This is the painted cover on the left flank of an indoor delivery robot. Datum in mm: x from the wheel axle toward the doors, y outward from the middle, z up from the floor.

- Neighbouring covers leave an opening 0.6 outside this rounded line (x,z): (-178,378) (-178,640) (-163,828) (-70,885) (10,916) (162,846) (166,285) (255,233) (255,130) (245,47) (86,47) (27,276). Their outer faces, at y 210 to 236 and curving in to y 148 at x 252, continue across it. From x 138 on and below z 318 the neighbour is a tail shell, which reaches in behind the panel and lies at least 5.4 under the panel's outer face. It is cut away round the corner cover's bosses and the steel shelf's threads.
- The inner liner has 3.9 holes at y 203 (x,z): (-159,770) (-159,720) (-159,570) (-159,483) (-47,423) (-60,350) (134,350) (134,560) (134,810) (86,838) (20,875) (-45,850).
- A steel shelf, underside z 86, has M4 threads at (x,y) (138,201) (194,180).
- A 2 mm corner cover lies in the face: (34,296) (148,306) (207,243) (204,150) (194,56) (92,56). Its bosses for 2.9 screws end at (x,z,y) (62,272,223) (158,268,212) (176,80,203) (106,78,217).
- A 2 mm lens, lit from behind: (215,229) (249,217) (249,130) (240,55) (206,57) (212,140).
- Corridor knocks; 800 yearly.

A large curved face with two inlays and many fixing points, 800 times a year, suits an injection moulding in ABS, painted afterwards.

The wall is 3.5 mm. A return flange up to 9 mm deep stiffens the edge and hides the gap to the liner. The outer edge is rounded to 3.5 mm, and four slim ribs cross the tall field.

Twelve bosses reach in to y 203 and take 3.5 mm thread-forming screws from inside, so no head shows. Their cored holes stop 2.8 mm short of the outer face.

Two 16 mm wide lugs lie under the steel shelf and hold the foot. Their 4.5 mm holes run across the mould's draw, so they are drilled afterwards.

The corner cover and the lens lie in seats 1 mm deep. Behind the lens the wall is open to let the light through, except for a border of about 5 mm that carries the lens. Four wells take the corner cover's bosses, and its screws go in through their floors from inside.

The model, in build123d:

```python
"""Left side panel. x and z are the brief's; outward is -y here."""

import functools
import math
from build123d import *

WALL = 3
DRAFT, LEAST_DRAFT = 1, 0.6
REBATE = 1  # seat of an inlaid cover
CUP_FLOOR = 2.2
CLEAR = {3: 3.4, 4: 4.5, 5: 5.5, 6: 6.6, 2.2: 2.6, 2.9: 3.3, 3.5: 3.9}  # clearance hole by screw
PILOT = {2.2: 1.75, 2.9: 2.3, 3.5: 2.8}  # cored hole by thread-forming screw
HULL_X = (-215, -60, 80, 160)
HULL = [(20, 214, 226, 225, 211, 203, 186, 236, 140), (130, 219, 234, 236, 226, 219, 196, 251, 148),
        (250, 219, 233, 235, 225, 219, 195, 252, 148), (340, 220, 231, 228, 215, 217, 190, 252, 148),
        (470, 220, 230, 224, 210, 216, 187, 252, 148), (930, 220, 230, 224, 210, 216, 187, 252, 148)]
RIM, PANEL_WALL = 9, 3.5  # depth of the side panel's return flange, and its wall
CREST = [(-178, 640, 2000), (-163, 828, 60), (-70, 885, 300), (10, 916, 50), (162, 846, 50)]
PANEL = [(-178, 378, 50), *CREST, (166, 285, 60), (255, 233, 35), (255, 130, 600), (245, 47, 20), (86, 47, 18), (27, 276, 25)]
MAUVE = [(34, 296, 28), (148, 306, 70), (207, 243, 35), (204, 150, 500), (194, 56, 22), (92, 56, 22)]
LENS = [(215, 229, 13), (249, 217, 22), (249, 130, 400), (240, 55, 12), (206, 57, 12), (212, 140, 400)]
PANEL_SCREWS = [(-159, 770), (-159, 720), (-159, 570), (-159, 483), (-47, 423), (-60, 350), (134, 350), (134, 560), (134, 810), (86, 838), (20, 875), (-45, 850)]
PANEL_LUGS, LUG_W = [(138, 201), (194, 180)], 16  # x, y of the screws that hold the panel's leg under the rear shelf
PANEL_SEAT = 203  # y at which the panel's bosses meet the liner's wells
MAUVE_SCREWS = [(62, 272, 221), (158, 268, 210), (176, 80, 201), (106, 78, 215)]  # x, z and y under the head
TAIL_EDGE = 138
TAIL_FLANK = 5.4
CASTER_H = 86
BOX_Z = (320, 643)


def tan(degrees):
    return math.tan(math.radians(degrees))


def oblong(u0, u1, v0, v1, radius=0):
    return [(u0, v0, radius), (u1, v0, radius), (u1, v1, radius), (u0, v1, radius)]


def outline(corners, inset=0):
    """A closed wire through corners (u, v, radius), moved inward by inset."""
    points = [Vector(*c[:2]) for c in corners]
    hand = math.copysign(1, sum(a.cross(b).Z for a, b in zip(points, points[1:] + points[:1])))
    turns = []
    for before, p, after, corner in zip(points[-1:] + points, points, points[1:] + points[:1], corners):
        a, b = (p - before).normalized(), (after - p).normalized()
        angle = math.atan2(a.cross(b).Z, a.dot(b))
        p += Vector(-a.Y - b.Y, a.X + b.X) * (hand * inset / (1 + a.dot(b)))
        radius = max(corner[2] - inset * hand * math.copysign(1, angle), 0.6) if any(corner[2:]) else 0
        reach = radius * math.tan(abs(angle) / 2)
        turns.append((p - a * reach, p + (b - a).normalized() * (radius / math.cos(angle / 2) - radius), p + b * reach) if radius else (p,))
    edges = []
    for turn, following in zip(turns, turns[1:] + turns[:1]):
        if len(turn) > 1:
            edges.append(Edge.make_three_point_arc(*turn))
        edges.append(Edge.make_line(turn[-1], following[0]))
    return Wire(edges)


def prism(corners, plane, start, end, inset=0, draft=0, true_at=None):
    """The outline carried along the plane's normal. It has its size at true_at, and narrows along the normal by draft."""
    true_at = start if true_at is None else true_at
    wires = [plane.offset(at) * outline(corners, inset + (at - true_at) * tan(draft)) for at in (start, end)]
    return Solid.make_loft(wires, ruled=True) if draft else Solid.extrude(Face(wires[0]), plane.z_dir * (end - start))


def peg(at, way, radius, length, draft=0):
    """A cylinder from at along way; with draft, a cone that widens that way."""
    plane = Plane(at, z_dir=way)
    return Solid.make_cone(radius, radius + length * tan(draft), length, plane) if draft else Solid.make_cylinder(radius, length, plane)


def cored(at, way, screw, depth):
    """The hole in a boss for a thread-forming screw."""
    return peg(at, way, PILOT[screw] / 2, depth, -LEAST_DRAFT)


def blend(rows, at):
    """The row at this place, on curves through the given rows that never overshoot them."""
    rates = [[(v - u) / (b[0] - a[0]) for u, v in zip(a[1:], b[1:])] for a, b in zip(rows, rows[1:])]
    slopes = [rates[0], *([2 * p * q / (p + q) if p * q > 0 else 0 for p, q in zip(a, b)] for a, b in zip(rates, rates[1:])), rates[-1]]
    k = max(0, min(sum(at >= row[0] for row in rows) - 1, len(rows) - 2))
    step = rows[k + 1][0] - rows[k][0]
    t = (at - rows[k][0]) / step
    return [(1 - t) ** 2 * ((1 + 2 * t) * a + t * step * p) + t * t * ((3 - 2 * t) * b + (t - 1) * step * q)
            for a, b, p, q in zip(rows[k][1:], rows[k + 1][1:], slopes[k], slopes[k + 1])]


def stations(rows, count):
    return [rows[0][0] + (rows[-1][0] - rows[0][0]) * k / (count - 1) for k in range(count)]


def fair_curve(points, z, inset, count):
    """A smooth level curve through the points, moved to its right by inset."""
    line = Edge.make_spline([Vector(x, y, z) for x, y in points])
    spots = [line @ (k / count) + (line % (k / count)).cross(Vector(0, 0, 1)) * inset for k in range(count + 1)]
    return Edge.make_spline(spots, parameters=list(range(count + 1)))


def holes(plane, points, d, start, end):
    """Round holes along the plane's normal."""
    return [peg(plane.from_local_coords((*p[:2], start)), plane.z_dir, d / 2, end - start) for p in points]


XY = Plane.XY
XZ = Plane.XZ
PY = Vector(0, 1, 0)
CUT, KEEP = Mode.SUBTRACT, Mode.INTERSECT


@functools.cache
def hull(inset=0):
    """Both side walls, crowned along the robot, swelling into the base and turning round its door-end corners."""
    wires = []
    for z in stations(HULL, 15):
        row = blend(HULL, z)
        right = fair_curve([*zip(HULL_X, row), row[4:6], row[6:8], (row[6] + 45, row[7] - 85)], z, inset, 20)
        left = right.mirror(XZ)
        wires.append(Wire([right, Edge.make_line(right @ 1, left @ 1), left, Edge.make_line(left @ 0, right @ 0)]))
    return Solid.make_loft(wires)


def side_view(corners, inset=0, draft=DRAFT):
    """An outline from the side, carried through the left wall."""
    return prism(corners, XZ, 105, 255, inset, draft, true_at=220)


def rim_line(inset=0):
    """All that lies inboard of the side panel's rim, which is shallower along the tail shell."""
    return hull(RIM - inset) + (hull(TAIL_FLANK - 0.4 - inset) & side_view(oblong(TAIL_EDGE - 1, 290, 30, BOX_Z[0] + 0.5), -inset))


@functools.cache
def make_left_side_panel(drilled=True):
    with BuildPart() as panel:
        add(side_view(PANEL))
        add(hull(), mode=KEEP)
        fillet(panel.faces().filter_by(GeomType.BSPLINE).sort_by(SortBy.AREA)[-1].edges(), 3.5)
        add(rim_line(), mode=CUT)
        add(side_view(PANEL, WALL) & hull(PANEL_WALL), mode=CUT)
        bosses = [peg((x, -PANEL_SEAT, z), -PY, 3.4, 40, LEAST_DRAFT) for x, z in PANEL_SCREWS]
        wells = [peg((x, -y, z), -PY, 5.6, 25, DRAFT) for x, z, y in MAUVE_SCREWS]
        ribs = [prism(oblong(-95, 68, z - 0.7, z + 0.7), XZ, 221.5, 240, draft=-LEAST_DRAFT) for z in (400, 500, 700, 790)]
        lugs = [prism(oblong(x - LUG_W / 2, x + LUG_W / 2, CASTER_H - WALL, CASTER_H), XZ, y - 6, 240, draft=-LEAST_DRAFT, true_at=y + 6) for x, y in PANEL_LUGS]
        add(Compound(bosses + wells + ribs + lugs) & hull(WALL - 1))
        add(Compound([cored((x, -PANEL_SEAT, z), -PY, 3.5, 30) for x, z in PANEL_SCREWS]) & hull(PANEL_WALL - 0.7), mode=CUT)
        # seats and openings of the corner cover and the lens
        add([side_view(corners, -0.3, -DRAFT) - hull(REBATE) for corners in (MAUVE, LENS)], mode=CUT)
        add([side_view(MAUVE, 34, -DRAFT), side_view(LENS, 5, -DRAFT)], mode=CUT)
        add([peg((x, -y - CUP_FLOOR, z), -PY, 3.5, 25, DRAFT) for x, z, y in MAUVE_SCREWS], mode=CUT)
        add(holes(XZ, MAUVE_SCREWS, CLEAR[2.9], 190, 230), mode=CUT)
        if drilled:
            add(holes(XY, [(x, -y) for x, y in PANEL_LUGS], CLEAR[4], CASTER_H - 5, CASTER_H + 1), mode=CUT)
    return panel.part


result = make_left_side_panel()
```
